In a scroll vacuum pump, two angular contact bearings carry the orbiting scroll on a crank pin. This part keeps their outer rings in the scroll's boss.

- The boss is 72 mm outside with a 52 mm bore. The outer ring stands 0.3 mm proud of its end face.
- The boss has six M4 threads on a 31 mm radius, equally spaced.
- Vacuum pulls the scroll off the bearings with 1,200 N, all of it through this part.
- The inner ring, 33.6 mm across, and a 31 mm crank neck turn inside it and must stay clear.
- The crank's 44 mm collar turns 7.8 mm behind the outer ring's face. It is 6 mm off the pin's centre, so it reaches 28 mm from there and passes behind the screw heads.
- A counterweight passes 1.5 mm outside the boss, so nothing may project beyond 72 mm.
- It runs in air at up to about 70 °C. Production is 4,000 a year.

A flat ring is enough, so I cut it by laser from 3 mm S235 sheet, tumble it and zinc it. The outside matches the 72 mm boss and keeps the counterweight's 1.5 mm clearance. The 45 mm bore covers 3.5 mm of the outer ring's face and leaves 5.7 mm to the turning inner ring.

Six 4.5 mm holes take M4 screws, each carrying 200 N of the thrust. The ring and the 4 mm screw heads leave 0.8 mm to the crank's collar, so there is no room for washers. The load acts about 6.8 mm inside the screw circle. Nothing supports the rim, so the ring tends to dish, and its section through a hole, 9 mm wide with a modulus of 13.5 mm³, takes the bending: 1,200 × 6.8 / (2π × 13.5) = 96 MPa, well below the steel's 235 MPa yield. Screw preload bends the ring in the same way, because the ring bears on the bearing and not on the boss. The 0.3 mm gap ensures that the bearing is held, but the screws must be tightened to only 0.3 N·m, about a tenth of their usual torque, and secured with threadlocker. Each then pulls with about 375 N. That is more than its 200 N of the thrust, so the bearings stay seated and the thrust adds little to the bending, which is 96 × 375 / 200 = 180 MPa. At about 490 N a screw, or 0.4 N·m, the ring would yield.

The part in CadQuery (millimetres):

```python
"""Bearing retainer."""

import cadquery as cq

BOSS_R = 36
RING_T = 3

bore = 22.5
radius = BOSS_R
d = 4.5

result = (
    cq.Workplane("XY")
    .circle(radius)
    .circle(bore)
    .extrude(RING_T)
    .faces(">Z")
    .workplane(origin=(0, 0, RING_T))
    .polarArray(31, 0, 360, 6)
    .hole(d)
)
```
